- A removable side door in a robot's wrist link; behind it two circuit boards are unplugged and pulled out on a drawer.
- Datum: the link's first axis (0, 0), inner face of the rear plate z = 0. The front plate starts at z = 53.
- Fixed walls, 2.5 thick, end at x = 27.1 and x = 72.9. Their outside lies at y = 54.5 and 51.1 there, and bends inward from about x = 67.
- Two countersunk M3 screws come up through the rear plate at (42, 49) and (62, 49) and reach 4 mm in.
- The drawer's end bar reaches y = 43; the whole opening must be free once the door is off.
- Opened by a technician without special tools. No load but handling.
- Black, indoors. One a year.

The door carries on a curved wall, so it is printed in PA12 from powder and painted. It has the walls' 2.5 mm thickness and outline, bend included.

It spans x = 27.5 to 72.5, leaving 0.4 at each side, and is 52.6 high: it stands on the rear plate and clears the front one by 0.4.

Both screws enter a foot, 6 mm high, on the inside of the door. Its Ø4 holes take M3 heat-set inserts, as a thread in bare nylon wouldn't last through repeated service. Because the foot belongs to the door and not to the link, it leaves with it, and the drawer slides out over a flat floor. The foot ends at y = 44.8, 1.8 short of the drawer's bar.

A notch in the upper edge, 14 wide and 3.6 deep, gives a fingernail something to pull on.

CAD program (CadQuery, mm):

```python
"""Drawer door."""

import cadquery as cq

PLATE = 4
PRINT_PLAY = 0.2  # a side
WALL = 2.5
FORE_RADIUS = 55.5
LINK_HALF, LINK_LID = 30, 3
LINK_WAIST, LINK_WAIST_FROM = 40.5, (70, 86)  # the wall steps in to let the cap of J6's encoder pass
LINK_GAP = 2 * LINK_HALF - PLATE - LINK_LID
LINK_DOORS = (27.5, 72.5)  # from and to, in both flanks
DOOR_SCREWS = [(42, 49), (62, 49)]
DOOR_FOOT = 6
NAIL_NOTCH = (14, 4)  # in each door's edge


def link_band():
    """The wall along one flank, from which the door is cut."""
    radius = FORE_RADIUS - 0.3
    height = LINK_GAP - 2 * PRINT_PLAY
    bend = (LINK_WAIST_FROM[0], radius - 1.7)
    flank = [(0, radius), bend, (LINK_WAIST_FROM[1], LINK_WAIST)]
    return (
        cq.Workplane("XY")
        .polyline([(0, 0), *flank, (LINK_WAIST_FROM[1], 0)])
        .close()
        .extrude(height)
        .edges(cq.selectors.NearestToPointSelector((*bend, height / 2)))
        .fillet(10)
        .faces("<Z or >Z")
        .shell(-WALL)
    )


start, end = LINK_DOORS
middle = (start + end) / 2
(x1, y1), (x2, _) = DOOR_SCREWS

opening = cq.Workplane("XY").center(middle, FORE_RADIUS).rect(end - start, FORE_RADIUS).extrude(LINK_GAP)
foot = (
    cq.Workplane("XY")
    .center((x1 + x2) / 2, y1)
    .slot2D(x2 - x1 + 2 * 4.2, 2 * 4.2)
    .extrude(DOOR_FOOT)
)
inserts = cq.Workplane("XY").pushPoints(DOOR_SCREWS).circle(4 / 2).extrude(DOOR_FOOT)
notch = (
    cq.Workplane("XY")
    .box(NAIL_NOTCH[0], 2 * FORE_RADIUS, 2 * NAIL_NOTCH[1])
    .edges("|Y")
    .fillet(2)
    .translate((middle, 0, LINK_GAP))
)

result = link_band().intersect(opening).union(foot).cut(inserts).cut(notch)
```
